- Holds a small strain wave gear in the front of a robot's wrist and ties gear, output bearing and wrist together on one axis.
- Datum: the wrist's front face; plus is forward, in mm.
- Wrist: a 54 H7 seat, 11 deep, with six M3 threads on a 61.5 circle.
- Gear: a toothed ring, 50 across and 6 wide, front face at -1.5, six M3 screws from behind on a 44 circle. Its flexing cup, 35.4 across, reaches forward to +17.
- A bearing carrier, 49.98 across, follows behind the ring from -7.5 and needs centring too.
- Output bearing: the outer ring, 41 across, has its rear face at +19. It lies in a steel cap with a 41 bore and a 70 outside, whose rear face stands at +7.15. The cap's six screws pass on to the wrist.
- Load: 18 N m peak, and a 3 kg tool 50 beyond the flange.
- Grease must stay in.
- 1,500 a year.

Gear, bearing and wrist must share one axis, so one turned piece carries all three fits: 53.98 mm into the wrist, 50 mm for the toothed ring, and 40.98 mm into the cap. The 50 mm bore runs 3 mm past the ring and centres the bearing carrier too.

Between wrist and cap lies a flange, 70 mm across and 7 mm thick, with six 3.4 mm holes, so the cap's screws clamp the whole stack. A sleeve reaches forward to +19 and presses the bearing's outer ring into the cap. The cap then stands 0.15 mm off the flange, which proves that the ring is what gets clamped. Liquid gasket must fill this gap, or grease can creep out past the sleeve.

The 37 mm bore gives the flexing cup 0.8 mm all round. In front of the toothed ring a recess, 39 mm across and 0.8 mm deep, takes an O-ring of 1 mm cord inside the screws and holds the grease.

At the peak each M3 in the ring holds 18 / 0.022 / 6 = 136 N, so aluminium threads 5.5 mm deep are enough, and 6061 keeps the wrist light.

CAD program (build123d, mm):

```python
"""J6 gear housing. z = 0 is the toothed ring's front face, 1.5 behind the wrist's front face, and plus z points backward.
WRIST_FRONT and the names that end in _X count forward, with the wrist's front face at 40; out_6 turns them into z."""

from collections import namedtuple
from math import cos, radians, sin, tan
from build123d import *

DRAFT = 1
WRIST_FRONT = 40


def top(z, x=0, y=0):
    return Plane((x, y, z), (1, 0, 0), (0, 0, 1))


def polar(r, angle):
    return r * cos(radians(angle)), r * sin(radians(angle))


def circle_of(count, pcd, start=0):
    return [polar(pcd / 2, start + 360 * k / count) for k in range(count)]


def outline(*corners):
    """A flat face through corners (u, v) or (u, v, radius)."""
    points = [c[:2] for c in corners]
    if sum(a[0] * b[1] - a[1] * b[0] for a, b in zip(points, points[1:] + points[:1])) < 0:
        points.reverse()
    with BuildSketch() as sketch:
        Polygon(*points, align=None)
        for u, v, *radius in corners:
            if radius and radius[0] > 0:
                fillet(sketch.vertices().sort_by_distance((u, v, 0))[0], radius[0])
    return sketch.face()


def oblong(u0, u1, v0, v1, r=0):
    return outline((u0, v0, r), (u1, v0, r), (u1, v1, r), (u0, v1, r))


def slab(face, plane, height, edge=0, draft=DRAFT):
    """The face drawn up from the plane with draft, its far edge rounded."""
    placed = plane * face
    with BuildPart() as body:
        extrude(placed if height > 0 else -placed, abs(height), taper=draft)
        if edge:
            fillet(body.faces().sort_by(Axis(plane.origin, plane.z_dir * height))[-1].edges(), edge)
    return body.part


PITCH = {3: 0.5, 4: 0.7, 5: 0.8, 6: 1, 8: 1.25, 10: 1.5, 12: 1.75, 16: 1}
CLEAR = {3: 3.4, 4: 4.5, 5: 5.5, 6: 6.6, 8: 9, 10: 11}
RUN_OUT = 2
LEAD_IN = 0.5
TAPER_ANGLE = 20
TAPER_ROUND = 0.5
Cut = namedtuple("Cut", "kind name face points d depth above through", defaults=(0, False))
Turned = namedtuple("Turned", "outside inside cuts grooves", defaults=((), (), ()))  # steps are (diameter, from z, to z), with a second diameter on a cone


def drilled(name, face, points, d, depth, above=0):
    return Cut("drill", name, face, points, d, depth, above, True)


def tapped(name, face, points, d, depth, through=False):
    return Cut("tap", name, face, points, d, depth, 0, through)


def taper_side(cut):
    r, mouth = cut.d / 2, cut.d / 2 + cut.depth * tan(radians(TAPER_ANGLE))
    return [(mouth + 1, 1), (mouth + 1, 0), (mouth, 0, TAPER_ROUND), (r, -cut.depth, TAPER_ROUND), (r, -cut.depth - 1), (0, -cut.depth - 1)]


def cutter(cut):
    """The metal that one hole takes away."""
    r = cut.d / 2
    side = [(r, cut.above), (r, -cut.depth), (0, -cut.depth)]
    if cut.kind == "seat":
        side[:1] = [(r + LEAD_IN, 0), (r, -LEAD_IN)]
    elif cut.kind == "countersink":
        side[:1] = [(2 * r, 0), (r, -r)]
    elif cut.kind == "taper":
        side = taper_side(cut)
    elif cut.kind in ("tap", "ream") and not cut.through:
        core, low = (r - PITCH[cut.d] / 2, cut.depth + RUN_OUT * PITCH[cut.d]) if cut.kind == "tap" else (r - 0.1, cut.depth + 1)
        side[2:] = [(core, -cut.depth), (core, -low), (0, -low - core * tan(radians(20)))]
    with BuildPart() as tool:
        with BuildSketch(Plane.XZ):
            add(outline((0, cut.above), *side))
        revolve(axis=Axis.Z)
    return tool.part


def edge_cutter(cut):
    """The metal that the chamfer mill takes off an edge."""
    past = min(0.2, cut.d)
    foot, height = cut.face.offset(-cut.depth - past), cut.depth + past
    if cut.through:
        return slab(Face(cut.points.offset_2d(-past)), foot, height, draft=-45)
    with BuildPart() as ring:
        add(slab(Face(cut.points.offset_2d(past / 2)), foot, height, draft=0))
        add(slab(Face(cut.points.offset_2d(past)), foot, height, draft=45), mode=Mode.SUBTRACT)
    return ring.part


def groove_path(points):
    return Edge.make_line(*points) if len(points) == 2 else Edge.make_three_point_arc(*points)


def machine(cuts):
    """Cuts the features into the part that is being built."""
    for cut in cuts:
        if cut.kind in ("face", "pocket"):
            region = oblong(*cut.points) if cut.kind == "face" else outline(*cut.points)
            extrude(cut.face.offset(-cut.depth) * region, cut.depth + cut.above, mode=Mode.SUBTRACT)
        elif cut.kind == "groove":
            with BuildSketch(cut.face.offset(-cut.depth), mode=Mode.PRIVATE) as track:
                SlotArc(groove_path(cut.points), cut.d)
            extrude(track.sketch, cut.depth + cut.above, dir=cut.face.z_dir, mode=Mode.SUBTRACT)
        elif cut.kind == "break":
            add(edge_cutter(cut), mode=Mode.SUBTRACT)
        else:
            tool = cutter(cut)
            with Locations(*[cut.face.location * Pos(*p) for p in cut.points]):
                add(tool, mode=Mode.SUBTRACT)


def half_section(piece):
    """The corners (r, z) of a turned piece, up the outside and down the inside, with its square outer corners chamfered."""
    ends = lambda steps: [p for d, z0, z1, *cone in steps for p in ((d / 2, z0), ((cone or [d])[0] / 2, z1))]
    ring = ends(piece.outside) + ends(piece.inside or [(0, piece.outside[0][1], piece.outside[-1][2])])[::-1]
    ring = [Vector(p) for p, q in zip(ring, ring[1:] + ring[:1]) if p != q]
    corners = []
    for a, b, c in zip(ring[-1:] + ring, ring, ring[1:] + ring[:1]):
        into, out = (b - a).normalized(), (c - b).normalized()
        size = min(LEAD_IN, 0.3 * (b - a).length, 0.3 * (c - b).length)
        corners += [b - into * size, b + out * size] if b.X > 0 and into.cross(out).Z > 0.99 else [b]
    return [(round(p.X, 4), round(p.Y, 4)) for p in corners]


Gear = namedtuple("Gear", "od width pcd count screw pitch_d cup boss bore boss_pcd boss_screw hub hub_up shaft key")
GEAR_14 = Gear(50, 6, 44, 6, 3, 35.6, 18.5, 23, 11, 17, 4, 14.6, 4, 6, 0)


def spline_holes(gear):
    return circle_of(gear.count, gear.pcd, 180 / gear.count)


LIP = 3
J6_SPLINE_X = 38.5
J6_BEARING = (25, 41, 8)
WRIST_FLANGE = 70
WRIST_PCD = 62.5
CUP_ROOM = 37
J6_CAP_X = 47
J6_RACE_X = 59
SPLINE_THREADS = tapped("circular spline screws", top(0), spline_holes(GEAR_14), 3, 5.5)
SPLINE_O_RING = (CUP_ROOM, 1)
SPLINE_O_DEPTH = 0.8
SPLINE_O_SEAT = SPLINE_O_RING[0] + 2 * SPLINE_O_RING[1]


def out_6(x):
    return J6_SPLINE_X - x


J6_SCREWS = circle_of(6, WRIST_PCD - 1)
J6_HOUSING = Turned([(J6_BEARING[1] - 0.02, out_6(J6_RACE_X), out_6(J6_CAP_X)), (WRIST_FLANGE, out_6(J6_CAP_X), out_6(WRIST_FRONT)), (54 - 0.02, out_6(WRIST_FRONT), GEAR_14.width + LIP)],
                    [(CUP_ROOM, out_6(J6_RACE_X), -SPLINE_O_DEPTH), (SPLINE_O_SEAT, -SPLINE_O_DEPTH, 0), (GEAR_14.od, 0, GEAR_14.width + LIP)],
                    [SPLINE_THREADS, drilled("screws", top(out_6(WRIST_FRONT)), J6_SCREWS, CLEAR[3], J6_CAP_X - WRIST_FRONT)])
piece = J6_HOUSING

with BuildPart() as part:
    with BuildSketch(Plane.XZ):
        add(outline(*half_section(piece)))
    revolve(axis=Axis.Z)
    for d, z0, z1 in piece.grooves:
        with BuildSketch(top(z0)):
            Circle(d / 2 + 3)
            Circle(d / 2, mode=Mode.SUBTRACT)
        extrude(amount=z1 - z0, mode=Mode.SUBTRACT)
    machine(piece.cuts)

result = part.part
```
